Fists in a toy fight are hard to aim, so a 16 mm lit lens on the chest needs a larger plate round it that passes every hit on to it. The lens's nose is 15.8 mm across and slightly tapered, with a flat 7.3 mm above its axis; its dome, of 22 mm radius and leaning forward by 9°, stands 5.3 mm in front of the chest. Lens and plate move back together by 1.5 mm, and the plate mustn't touch the chest, whose front face is 16.6 mm wide. Studs stand 0.7 mm proud of that face, and the lowest on each side comes within 9.3 mm of the lens's axis. The lens has about 0.17 mm of play to each side in the chest. A child pushes the plate on by hand, once, and it has to stay on under blows of up to 3 N at its edge. The lens must stay visible. We make 200,000 a year.

A shell about 27 mm wide and 24 mm high makes a fair target. Its front is part of a cylinder of 28 mm radius, leaning forward by 9° like the lens, with a basic wall of 1.2 mm. It is ABS, injection moulded, and the parting follows the curved back.

A ring behind the window grips the lens. Eight flats centre it, and four crush ribs, each about 0.17 mm tight, hold it without asking for a close bore. The top flat meets the lens's flat, so the shield can go on only upright.

The window is 15.4 mm, slightly smaller than the lens. Its rim lands on the lens's edge, so a blow can't drive the shield further on.

The ring stops 1.7 mm in front of the chest, which leaves 0.2 mm after the 1.5 mm stroke. Beside the two lowest studs a fully round ring is too wide, though: at the end of the stroke its rear edge, of 9.23 mm radius, passes them by only 0.09 mm, and the lens's play of 0.17 mm can use that up. So a flat takes 0.2 mm off the ring's outside at those two places, over its last 0.8 mm. The gap is then 0.28 mm, and 1.1 mm of wall is left. Raised claws, crest and chin dress the face.

CAD program (FreeCAD, mm):

```python
"""Shield, in the frame of the whole figure: z is up from the floor, and the front looks toward -y.

The chest's face is at y = CORE_FRONT, and the lens's axis at x = 0, z = HEART_Z.
"""

import math
import FreeCAD as App
import Part
from FreeCAD import Vector

WALL = 1.2
PIN_DRAFT = 0.7
RIB_D = 0.6  # a crush rib's diameter
PLAY = 0.2
LEAD_IN = 0.3
CORE_FRONT = -12.2
HEART_Z, HEART_TRAVEL = 34.4, 1.5
LENS_D = 15.8
LENS_FLANGE = -8.9
LENS_FLAT = 7.3  # above its axis: it clocks the shield
SHIELD_Y, SHIELD_TILT, SHIELD_R = -17.8, 9, 28.0
SHIELD_BACK, LENS_DOME_R = -12.4, 22.0
LENS_RIB = 0.17  # crush ribs round the lens: 0.34 tight, against 0.16 of scatter
SHIELD_OUTLINE = [(0, 44), (1.3, 45.1), (10.6, 45), (12.1, 42.4, 3), (13.2, 34.9), (9.1, 30.8), (7.2, 27), (5.8, 22.5), (0, 21.7, 6)]
SHIELD_CREST = [(0, 43.7), (1.4, 44.8), (7, 44.75), (6.9, 42.5), (5.2, 40.7), (0, 39)]
SHIELD_CHIN = [(0, 29), (5.5, 27.9), (6.9, 26.9), (5.6, 22.8), (0, 22.1, 6)]
SHIELD_PANEL = [(10.8, 43.7), (9.4, 41.6), (10.8, 35.6), (12.7, 35.3), (11.7, 42.1)]
SHIELD_WINDOW_D = 15.4
RING_FLAT = [(3, 44.15), (9.75, 37.4), (9.75, 44.15)]  # x, z; cut off the ring's rear end, beside the chest's lowest stud
CLAWS = {"top": [(0, 43.4), (2.9, 42.9), (0.9, 40.1)], "bottom": [(0, 25), (2.7, 25.9), (0.6, 28.3)]}
CLAW_BARS = [[(0, 43.3), (2.7, 42.8), (2.1, 41.9), (0, 42.2)], [(0, 25.1), (2.5, 26), (1.8, 26.8), (0, 26.3)]]
SIDE_CLAW = (5.6, 9, 33.2, 34.9)
SIDE_TAB = [(6.1, 30.7), (7.9, 31.5), (8.4, 29.5), (6.6, 27.4), (5.2, 28)]
GUIDE_PLAY = 0.1


def both_sides(half):
    """A whole outline from its half with u >= 0."""
    return [*half, *((-u, *rest) for u, *rest in reversed(half) if u)]


def rect(u0, u1, v0, v1):
    return [(u0, v0), (u1, v0), (u1, v1), (u0, v1)]


def inset(outline, by):
    """The outline, anticlockwise, with each side moved inward."""
    if sum(a[0] * b[1] - b[0] * a[1] for a, b in zip(outline, [*outline[1:], outline[0]])) < 0:
        outline = outline[::-1]
    corners = [Vector(p[0], p[1], 0) for p in outline]
    inward = [Vector(0, 0, 1).cross(b - a).normalize() for a, b in zip(corners, [*corners[1:], corners[0]])]
    moved = [p + (inward[k - 1] + inward[k]) * (by / (1 + inward[k - 1].dot(inward[k]))) for k, p in enumerate(corners)]
    return [(p.x, p.y, *q[2:]) for p, q in zip(moved, outline)]


def drafted_rims(outline, shrink, corner):
    """Root and tip of a drafted outline, with concentric round corners. A point's third number is its own radius."""
    around = zip([outline[-1], *outline], outline, [*outline[1:], outline[0]])
    outline = [b for a, b, c in around if abs((b[0] - a[0]) * (c[1] - b[1]) - (b[1] - a[1]) * (c[0] - b[0])) > 1e-6]
    levels = [[Vector(p[0], p[1], 0) for p in inset(outline, by)] for by in (0, shrink)]
    wanted = [p[2] if len(p) > 2 else corner for p in inset(outline, 0)]
    count, root = len(wanted), levels[0]
    ways = [(root[(k + 1) % count] - root[k]).normalize() for k in range(count)]
    turns = [math.atan2(ways[k - 1].cross(ways[k]).z, ways[k - 1].dot(ways[k])) for k in range(count)]
    reach = [abs(math.tan(t / 2)) for t in turns]
    rims = []
    for by, points in zip((0, shrink), levels):
        arcs = []
        for k, p in enumerate(points):
            radius = wanted[k] + (shrink - by if turns[k] > 0 else by)
            start, end = p - ways[k - 1] * (radius * reach[k]), p + ways[k] * (radius * reach[k])
            centre = start + Vector(0, 0, 1).cross(ways[k - 1]) * math.copysign(radius, turns[k])
            middle = centre + (p - centre).normalize() * radius
            arcs.append((start, middle, end))
        edges = []
        for k, (start, middle, end) in enumerate(arcs):
            edges.append(Part.Arc(start, middle, end).toShape())
            edges.append(Part.LineSegment(end, arcs[(k + 1) % count][0]).toShape())
        rims.append(Part.Wire(edges))
    return rims


def pad(outline, root, tip, corner, draft):
    """A drafted extrusion of an (x, z) outline that narrows from the height root to the height tip.

    Heights run forward, along -y.
    """
    rims = drafted_rims(outline, abs(tip - root) * math.tan(math.radians(draft)), corner)
    sections = [rim.translated(Vector(0, 0, height)) for height, rim in zip((root, tip), rims)]
    solid = Part.makeLoft(sections, True, True)
    return solid.rotated(Vector(0, 0, 0), Vector(1, 0, 0), 90)


def post(at, d, root, tip, draft=PIN_DRAFT):
    """A round boss or core pin, d across at its root."""
    tip_r = d / 2 - abs(tip - root) * math.tan(math.radians(draft))
    profile = [(0, tip), (tip_r, tip), (d / 2, root), (0, root)]
    points = [Vector(at[0] + r, -height, at[1]) for r, height in profile]
    face = Part.Face(Part.makePolygon([*points, points[0]]))
    return face.revolve(Vector(at[0], 0, at[1]), Vector(0, -1, 0), 360)


def bead(start, end, d):
    """A half-buried rib along y, with round ends."""
    along = (end - start).normalize() * (d / 2)
    across = Vector(d / 2, 0, 0)
    diagonal = math.sqrt(0.5)
    edges = [
        Part.Arc(start - along, start + (across - along) * diagonal, start + across).toShape(),
        Part.LineSegment(start + across, end + across).toShape(),
        Part.Arc(end + across, end + (across + along) * diagonal, end + along).toShape(),
        Part.LineSegment(end + along, start - along).toShape(),
    ]
    return Part.Face(Part.Wire(edges)).revolve(start, Vector(0, 1, 0), 360)


def ribs(at, d, root, tip, angles, high):
    """Crush ribs in a socket, whose root is in front of the tip. Their round ends lead in."""
    radius, end = d / 2 - high + RIB_D / 2, tip + LEAD_IN + RIB_D / 2
    rib = bead(Vector(radius, -root, 0), Vector(radius, -end, 0), RIB_D)
    return [rib.rotated(Vector(0, 0, 0), Vector(0, -1, 0), a).translated(Vector(at[0], 0, at[1])) for a in angles]


def flipped(shape):
    """The mirror image across x = 0."""
    return shape.mirror(Vector(0, 0, 0), Vector(1, 0, 0))


def pair(shape):
    return [shape, flipped(shape)]


def tilted(y, offset):
    """A place in the shield's tilted frame, whose origin is on the lens's axis at y."""
    tilt = App.Placement(Vector(0, y, HEART_Z), App.Rotation(Vector(1, 0, 0), SHIELD_TILT))
    return tilt * App.Placement(offset, App.Rotation(Vector(0, 0, 1), 90))


def shield_face(behind=0.0):
    """All that lies behind the shield's curved, tilted front, moved back by so much."""
    body = Part.makeCylinder(SHIELD_R - behind, 40)
    body.Placement = tilted(SHIELD_Y, Vector(0, SHIELD_R, -20))
    return body


def lens_dome(behind=0.0):
    body = Part.makeSphere(LENS_DOME_R - behind)
    body.Placement = tilted(SHIELD_Y + 0.3, Vector(0, LENS_DOME_R, 0))
    return body


def lens_flat(less):
    """All that lies above the drafted flat on top of the lens's tip, moved inward by so much."""
    z, start = HEART_Z + LENS_FLAT - less, LENS_FLANGE
    outline = [(start, z + 0.01 * (start - SHIELD_BACK)), (SHIELD_BACK - 10, z - 0.1), (SHIELD_BACK - 10, z + 2), (start, z + 2)]
    points = [Vector(-5, y, height) for y, height in outline]
    return Part.Face(Part.makePolygon([*points, points[0]])).extrude(Vector(10, 0, 0))


def shield_outside():
    def plate(outline, proud, draft=1.0):
        body = pad(outline, -SHIELD_BACK, 21.5, 0.3, draft).common(shield_face(-proud)).Solids[0]
        curved = [f for f in body.Faces if isinstance(f.Surface, Part.Cylinder)]
        return body.makeFillet(0.25, max(curved, key=lambda f: f.Area).Edges)

    shield = plate(inset(both_sides(SHIELD_OUTLINE), -0.1), 0)
    shield = shield.fuse([plate(both_sides(half), 0.45) for half in (SHIELD_CREST, SHIELD_CHIN)]).removeSplitter()
    shield = shield.cut(pair(pad(SHIELD_PANEL, 18.5, 13, 0.3, 1).cut(shield_face(0.25)).Solids[0]))
    shield = shield.cut(post((0, HEART_Z), SHIELD_WINDOW_D + 0.1, 22, 12))
    shield = shield.fuse([plate(inset(both_sides(half), -0.25), 1, 2.5) for half in CLAWS.values()]).removeSplitter()
    shield = shield.fuse([plate(both_sides(half), 1.35, 0.6) for half in CLAW_BARS]).removeSplitter()
    return shield.fuse(pair(plate(rect(*SIDE_CLAW), 0.7)) + pair(plate(SIDE_TAB, 0.3))).removeSplitter()


def shield_room():
    at, stop = (0, HEART_Z), -CORE_FRONT + HEART_TRAVEL + PLAY
    room = shield_face(WALL).cut(post(at, LENS_D + 2.8, 20, stop))
    flat = pad(RING_FLAT, 13, stop + 0.8, 0.3, PIN_DRAFT)  # at full stroke the studs reach 0.5 past the ring's end
    for _ in range(2):
        room = flipped(room.fuse(flat).removeSplitter())
    seat_r = LENS_D / 2 / math.cos(math.pi / 8)
    turns = [math.radians(a + 22.5) for a in range(0, 360, 45)]
    seat = [(at[0] + seat_r * math.cos(t), at[1] + seat_r * math.sin(t)) for t in turns]
    room = room.fuse(pad(seat, 12, 20, 2, 0.5).common(lens_dome()).cut(lens_flat(-GUIDE_PLAY))).removeSplitter()  # eight flats centre the lens: four carry a rib, and the top one is its key
    return room.cut(ribs(at, LENS_D - 0.12, 20, stop - LEAD_IN, (45, 135, 225, 315), LENS_RIB))


shield = shield_outside().cut(shield_room()).removeSplitter()

result = shield
Part.show(result)
```
